This is the floor of a training cart, 62 kg with its full load of steel parts, used indoors; one is needed a year. Measured from its centre, with x along the cart, four castors fix with M10 stems at (±236, ±208) mm, their wheels trailing 35 mm to any side, and two 50 mm wide frame bars, 490 mm long with their caps, lie on top at x = ±275, held by M8 screws from below at y = -200, 0 and 200. Control gear stands on top on 32 M4 screws placed by the wiring layout, driven from above. A mains box takes four M4 bolts at x = 119 and 191, y = 175 and 205; a power supply centred on (-32, 179) takes M3 × 8 screws from below on a 117 × 77 mm pattern, which may enter it by 2 mm at most. A 34 mm filter bowl hangs down at (-24, -151) and is unscrewed from underneath.

One flat plate does the whole job: laser-cut 5052 aluminium, 600 × 490 mm, so its edges line up with the capped bars.

The thickness is 6 mm for two reasons. An M3 × 8 screw with a 0.5 mm washer under its head then enters the power supply by a nominal 1.5 mm, which is three turns, and an M4 thread gets more than eight turns, so the control gear needs no nuts underneath.

All four screws get that washer. Without it they would enter by 2 mm, the whole of what the supply permits. Plate and screw can each be 0.2 to 0.3 mm out, so a bare screw could go about half a millimetre too deep. With the washer the deepest comes to 1.9 mm, or 2.1 mm if both are out by the full 0.3 mm. So before the supply is fitted, push its four screws up through the plate with their washers on: any that still stands out by more than 2 mm gets a second one.

Strength follows easily. If the loaded cart rocks onto two castors, each carries 304 N, at most 39 + 35 = 74 mm from the screws of the bar above. That is 22.5 N m; over a 100 mm strip of plate it gives about 37.5 MPa.

The small holes are drilled and the 32 threads tapped after cutting. Castor stems get 11 mm holes and the bar screws 9 mm. The filter bowl's hole is 44 mm, which leaves 5 mm all round as the bowl is lowered out.

The model, in build123d:

```python
"""Deck."""

from build123d import *

CLEAR = {3: 3.4, 4: 4.5, 5: 5.5, 6: 6.6, 8: 9, 10: 11}  # ISO 273 medium
PROFILE, PROFILE_R = 50, 3
CART_W, CART_D, DECK_T = 600, 490, 6
CASTOR_X, CASTOR_Y = 236, 208
BASE_X = (CART_W - PROFILE) / 2
BASE_SCREWS = (-200, 0, 200)
DIN_L = 160
DIN_SCREW_IN = 20
DIN_RAILS = ((-138, -155), (-30, 55), (166, 55))
DUCT_SCREW_IN = 25
SHORT_DUCT, LONG_DUCT = 170, 340
SHORT_DUCTS = ((-130, -227), (135, -227), (-30, -35), (-150, -85))
LONG_DUCT_AT = (70, 60)
SUPPLY_DUCT_AT = (-130, 14)  # a short duct, turned, that brings 24 V from the supply to the front rail
SUPPLY_AT = (-32, 179)
SUPPLY_SIZE = (159, 97, 30)
SUPPLY_HOLES = (117, 77)  # M3 x 8 from below, each with a 0.5 washer under its head: they may enter the supply by 2 at most
INVERTER_AT = (-196, 60)
INVERTER_LUG = 83
HOOD_OUT = 38
HOOD_WALL = 2.4
HOOD_PLAY = 0.6
HOOD_SCREW_IN = 7
EARTH_TAGS = (((-228, -122), -90), ((135, 110), 180))  # screw and turn, for the front rail and for the mains box
SERVICE_X = -3
SERVICE_Y = -130
SERVICE_BODY = 42
SERVICE_HOLE = 22
DRAIN_AT, DRAIN_D = (SERVICE_X - SERVICE_BODY / 2, SERVICE_Y - SERVICE_BODY / 2), 44  # the filter bowl is drained and taken off through the deck
SWITCH_AT, SWITCH_SIZE, SWITCH_LUG = (-3, -226), (70, 28, 36), 21
MANIFOLD_AT = (140, -150)
MANIFOLD_HOLE = 57
MAINS_AT = (155, 240)
MAINS_BOLTS = [(x, z) for x in (-36, 36) for z in (-65, -35)]
DECK_CLIPS = ((195, 146), (115, 146))
CUT = Mode.SUBTRACT


def square_of(half):
    return [(a * half, b * half) for a in (-1, 1) for b in (-1, 1)]


CASTORS = [(a * CASTOR_X, b * CASTOR_Y) for b in (-1, 1) for a in (-1, 1)]
BASE_HOLES = [(a * BASE_X, y) for a in (-1, 1) for y in BASE_SCREWS]
SUPPLY_SCREWS = [(SUPPLY_AT[0] + a * SUPPLY_HOLES[0] / 2, SUPPLY_AT[1] + b * SUPPLY_HOLES[1] / 2) for a, b in square_of(1)]
DIN_SCREWS = [(x + a * (DIN_L / 2 - DIN_SCREW_IN), y) for x, y in DIN_RAILS for a in (-1, 1)]
DUCT_SCREWS = [(x + a * (SHORT_DUCT / 2 - DUCT_SCREW_IN), y) for x, y in SHORT_DUCTS for a in (-1, 1)]
DUCT_SCREWS += [(x, y + a * (length / 2 - DUCT_SCREW_IN)) for (x, y), length in ((LONG_DUCT_AT, LONG_DUCT), (SUPPLY_DUCT_AT, SHORT_DUCT)) for a in (-1, 1)]
LUG_SCREWS = [(INVERTER_AT[0], INVERTER_AT[1] + a * INVERTER_LUG) for a in (-1, 1)]
LUG_SCREWS += [(SWITCH_AT[0] + a * SWITCH_LUG, SWITCH_AT[1] + SWITCH_SIZE[1] / 2 + 7) for a in (-1, 1)]
LUG_SCREWS += [(MANIFOLD_AT[0], MANIFOLD_AT[1] + a * MANIFOLD_HOLE) for a in (-1, 1)]
SERVICE_SCREWS = [(SERVICE_X + a * SERVICE_HOLE, SERVICE_Y + SERVICE_HOLE) for a in (-1, 1)]
HOOD_AT, HOOD_W = (SUPPLY_AT[0] - SUPPLY_SIZE[0] / 2, SUPPLY_AT[1]), SUPPLY_SIZE[1] + 2 * (HOOD_PLAY + HOOD_WALL)
HOOD_HOLES = [(HOOD_SCREW_IN - HOOD_OUT, a * (HOOD_W / 2 - HOOD_SCREW_IN)) for a in (-1, 1)]
HOOD_SCREWS = [(HOOD_AT[0] + x, HOOD_AT[1] + y) for x, y in HOOD_HOLES]
DECK_TAPS = [*DIN_SCREWS, *DUCT_SCREWS, *LUG_SCREWS, *SERVICE_SCREWS, *HOOD_SCREWS, *DECK_CLIPS, *[at for at, _ in EARTH_TAGS]]  # M4
MAINS_HOLES = [(MAINS_AT[0] + x, MAINS_AT[1] + z) for x, z in MAINS_BOLTS]

with BuildPart() as deck:
    with BuildSketch():
        RectangleRounded(CART_W, CART_D, PROFILE_R)
        for d, places in ((CLEAR[10], CASTORS), (CLEAR[8], BASE_HOLES), (CLEAR[4], MAINS_HOLES), (CLEAR[3], SUPPLY_SCREWS), (4, DECK_TAPS), (DRAIN_D, [DRAIN_AT])):
            with Locations(*places):
                Circle(d / 2, mode=CUT)
    extrude(amount=DECK_T)

result = deck.part
```
